A free hinge turns on a 10 mm pin, which clamps two bearing inner rings in a fork. This part fills the space between the rings and carries the magnet of an angle sensor.

- Inner rings: 10 × 14 mm, 13 mm long. Over both outer faces the stack must measure 42.5 mm.
- The pin's M8 nut is tightened to 6 N m.
- Ring magnet: 13.5 mm bore, 18 mm outside, 5 mm long, bonded, midway along the stack. Its field must reach a sensor beside it.
- Everything sits in a 19.97 mm bore of the hinge block. The pin goes in last, so the part must hold itself near the middle until then.
- It turns with the fork, by about 95°, and must not rub in the bore.
- 40 a year.

Two rings take 26 of the 42.5 mm, so the sleeve is 16.5 mm long. It is turned from 6061: a steel sleeve would draw the magnet's field away from the sensor.

The nut clamps with about 6 / (0.2 × 0.008) = 3,750 N. The chamfered end faces are the weakest place: between 11.1 and 12.85 mm across, 33 mm² remain, so the stress is near 115 MPa, under half the alloy's yield.

A 2 mm collar gives the magnet a face to sit against, placed so that the magnet lands exactly midway. The collar is 19.6 mm across. With under 0.2 mm of room all round, it keeps the loose sleeve almost central in the block, and the pin finds its way through. Once the pin is in, the collar runs free of the bore.

Chamfers of 0.5 mm at both ends of the bore lead the pin in.

The model, in OpenSCAD:

```openscad
// Hinge sleeve.

$fn = 96;

EDGE = 0.3;
GLUE = 0.05;
BLOCK_H = 40;
HINGE_BEARING = [10, 14, 20, 12];  // HK1412 needle cup on an IR 10 x 14 x 13: bore, race, outside, width
HINGE_RING_L = 13;
HINGE_WASHER = [14.3, 26, 1];  // a thrust washer on each face of the block
HINGE_PLAY = 0.5;  // the end play, glue lines included
SLEEVE_D = 13.5;
SLEEVE_COLLAR = [19.6, 2];  // the collar seats the magnet and centres the sleeve until the pin is in
RING_MAGNET = [18, 5];
HINGE_STACK = BLOCK_H + 2 * HINGE_WASHER[2] + HINGE_PLAY;

SLEEVE_L = HINGE_STACK - 2 * HINGE_RING_L;
COLLAR_Z = (SLEEVE_L - RING_MAGNET[1]) / 2;
BORE_EDGE = 0.5;

// The (radius, z) outline of the turned sleeve, its standing edges chamfered.
module half_section() {
    r = (SLEEVE_D - GLUE) / 2;
    collar_r = SLEEVE_COLLAR[0] / 2;
    collar_start = COLLAR_Z - SLEEVE_COLLAR[1];
    bore_r = (HINGE_BEARING[0] + 0.1) / 2;

    polygon([
        // outside
        [r - EDGE, 0],
        [r, EDGE],
        [r, collar_start],
        [collar_r - EDGE, collar_start],
        [collar_r, collar_start + EDGE],
        [collar_r, COLLAR_Z - EDGE],
        [collar_r - EDGE, COLLAR_Z],
        [r, COLLAR_Z],
        [r, SLEEVE_L - EDGE],
        [r - EDGE, SLEEVE_L],
        // bore
        [bore_r + BORE_EDGE, SLEEVE_L],
        [bore_r, SLEEVE_L - BORE_EDGE],
        [bore_r, BORE_EDGE],
        [bore_r + BORE_EDGE, 0]
    ]);
}

rotate_extrude() half_section();
```
